On the inboard side of a wheel motor, the turning hub needs a closure that also carries one of its two bearings, 1,200 a year. Measure from the hub's joint face, which is 162 mm across and has a 132.5 mm bore and six M4 threads on a 142 mm circle. The bearing, 40 x 12 mm, sits from 2 mm outside the face to 10 inside; its outer ring turns with the hub. A 30 x 7 mm shaft seal lies just outside it, on a 17 mm axle. Inside, the motor's sensor board begins 7.9 mm from the face, beyond 27 mm radius. The robot's body is 16 mm outside the face. The bearing may push with 650 N radially. Magnets pull the motor shut, yet it must open for repair. Expect rain and gravel.

A dished, ribbed disc that holds a bearing true suits a casting with machined seats: A356, gravity die cast, heat treated and turned from both sides.

A 3 mm spigot with 0.04 play on the radius centres it in the hub, and keeps bearing and air gap concentric. The bearing's outer ring turns under a standing load and would creep in a loose seat, so it is pressed into 39.98 mm. The seal's seat follows in line.

The middle is dished outward to make room for bearing and seal, and ends 11.5 mm outside the joint, 4.5 short of the body. The wall is 3.5 mm there. Six cast ribs, 3 mm at their thin edge, run from the bearing boss toward the screws and stiffen it.

The 4 mm flange is sealed with liquid sealant. It lies flat on the hub's face, which reaches 5 mm further out all round, so a lever finds no gap in which to part them against the magnets, and notches through the rim would not give it one. Three M4 threads through the flange do this instead, evenly spaced on the 142 mm circle and midway between screws. Three of the cover's own M4 x 12 screws, tightened in turn, press on the hub's face there and push the cover off: they reach 8 mm beyond the flange, and the spigot is free after 3. Grease, put into the threads from outside once the cover is on, keeps grit out of them.

The model, in FreeCAD:

```python
"""Motor cover. It goes on with liquid sealant on its joint face, which is at z = -31; z runs along the axle, away from the robot's body"""

import math
import FreeCAD as App
import Part
from FreeCAD import Vector

WALL, INSIDE_R = 3.5, 1.5
BEAD_R = 76
RIM_FACE = 31
HUB_SCREWS = 6
COVER_SCREW_R = 71
COVER_SCREW_ANGLE = 30
COVER_R, COVER_T, COVER_DISH_R, COVER_DISH_Z, COVER_BOSS_R, COVER_BOSS_Z = 76, 4, 49, -39, 20.5, -42.5
SPIGOT_R, SPIGOT_H, CAST_RIB_T, CAST_DRAFT = 66.25, 3, 3, 2
PILOT_PLAY = 0.04  # on the radius of the spigot
BEARING_BORE = 17
BEARING_D = 40
BEARING_W = 12
HOUSING_R = (BEARING_D - 0.02) / 2
INNER_BEARING_Z = -33
SEAL_D = 30
SEAL_Z = -40.5
CLEAR = {2: 2.4, 3: 3.4, 4: 4.5, 5: 5.5, 6: 6.6}  # clearance holes

X, Y, Z = Vector(1, 0, 0), Vector(0, 1, 0), Vector(0, 0, 1)


def tan(degrees):
    return math.tan(math.radians(degrees))


def ring_of(radius, count, start=0):
    return [(radius * math.cos(a), radius * math.sin(a)) for a in (math.radians(start + 360 * k / count) for k in range(count))]


COVER_SCREWS = ring_of(COVER_SCREW_R, HUB_SCREWS, COVER_SCREW_ANGLE)
COVER_JACKS = ring_of(COVER_SCREW_R, 3)  # midway between screws


def outline(points, across=X):
    """An upright face through points (u, v), u along across and v along z; a third number rounds that corner, or chamfers it if it is negative."""
    corners = [across * p[0] + Z * p[1] for p in points]
    edges, ends = [], []
    for k, p in enumerate(corners):
        size = points[k][2] if len(points[k]) > 2 else 0
        back = (corners[k - 1] - p).normalize()
        ahead = (corners[(k + 1) % len(corners)] - p).normalize()
        if size > 0:
            half = back.getAngle(ahead) / 2
            length = size / math.tan(half)
            start, end = p + back * length, p + ahead * length
            middle = p + (back + ahead).normalize() * (size / math.sin(half) - size)
            ends.append((start, end, Part.Arc(start, middle, end).toShape()))
        elif size < 0:
            start, end = p - back * size, p - ahead * size
            ends.append((start, end, Part.LineSegment(start, end).toShape()))
        else:
            ends.append((p, p, None))
    for k, (start, end, corner) in enumerate(ends):
        if corner:
            edges.append(corner)
        edges.append(Part.LineSegment(end, ends[(k + 1) % len(ends)][0]).toShape())
    return Part.Face(Part.Wire(edges))


def both_sides(half):
    """Points on the +x side, and back along the other."""
    return [*half, *[(-p[0], *p[1:]) for p in half[::-1]]]


def extrude_both(face, direction, amount):
    return face.translated(direction * -amount).extrude(direction * (2 * amount))


def spokes(points):
    root, tip = points[-1][1], points[0][1]
    lean = abs(tip - root) * tan(CAST_DRAFT)
    rib = extrude_both(outline(points), Y, CAST_RIB_T)
    rib = rib.common(extrude_both(outline(both_sides([(CAST_RIB_T / 2, tip), (CAST_RIB_T / 2 + lean, root)]), Y), X, BEAD_R)).Solids[0]
    return [rib.rotated(Vector(0, 0, 0), Z, COVER_SCREW_ANGLE + 360 * k / HUB_SCREWS) for k in range(HUB_SCREWS)]


COVER_OUT = -RIM_FACE - COVER_T
COVER_DISH = [(COVER_SCREW_R - 11, COVER_OUT, 4), (COVER_DISH_R + 3, COVER_DISH_Z, 4), (COVER_BOSS_R + 2, COVER_DISH_Z, 2), (COVER_BOSS_R, COVER_BOSS_Z, 2)]  # as cast
COVER_FLOOR = [(BEARING_D / 2 + 5.5, COVER_DISH_Z + WALL, 3), (COVER_DISH_R + 2, COVER_DISH_Z + WALL, 4), (COVER_SCREW_R - 12, -RIM_FACE - 0.5), (SPIGOT_R - 4.5, -RIM_FACE - 0.5, 1.5)]  # as cast
COVER_BORE = [(BEARING_BORE / 2 + 1, COVER_BOSS_Z), (BEARING_BORE / 2 + 1, SEAL_Z), (SEAL_D / 2, SEAL_Z), (SEAL_D / 2, INNER_BEARING_Z, -0.5), (HOUSING_R, INNER_BEARING_Z),
              (HOUSING_R, INNER_BEARING_Z + BEARING_W, -0.6), (BEARING_D / 2 + 4.8, INNER_BEARING_Z + BEARING_W)]
COVER_SPIGOT = [(SPIGOT_R - 4, SPIGOT_H - RIM_FACE), (SPIGOT_R - PILOT_PLAY, SPIGOT_H - RIM_FACE, -0.6), (SPIGOT_R - PILOT_PLAY, -RIM_FACE), (COVER_R, -RIM_FACE)]


def cover_ribs():
    return spokes([(BEARING_D / 2 + 3, -26), (COVER_SCREW_R - 12, -RIM_FACE - 1), (COVER_DISH_R + 2, COVER_DISH_Z + 2.5), (BEARING_D / 2 + 3, COVER_DISH_Z + 2.5)])


def hole(x, y, radius):
    return Part.makeCylinder(radius, COVER_T + 2, Vector(x, y, COVER_OUT - 1))


shell = outline([*COVER_BORE, *COVER_FLOOR, *COVER_SPIGOT, (COVER_R, COVER_OUT, -0.6), *COVER_DISH]).revolve(Vector(0, 0, 0), Z, 360)
ribs = cover_ribs()
cover = shell.multiFuse(ribs).removeSplitter()


def at_rib_root(edge):
    """Whether the edge is where a rib meets the shell."""
    middle = edge.valueAt((edge.FirstParameter + edge.LastParameter) / 2)
    return shell.isInside(middle, 0.005, True) and any(rib.isInside(middle, 0.005, True) for rib in ribs)


cover = cover.makeFillet(INSIDE_R, [e for e in cover.Edges if at_rib_root(e)])
holes = [hole(x, y, CLEAR[4] / 2) for x, y in COVER_SCREWS]
holes += [hole(x, y, 2) for x, y in COVER_JACKS]  # M4, for screws that press on the hub's face and push the cover off against the magnets
cover = cover.cut(holes)

result = cover
Part.show(result)
```
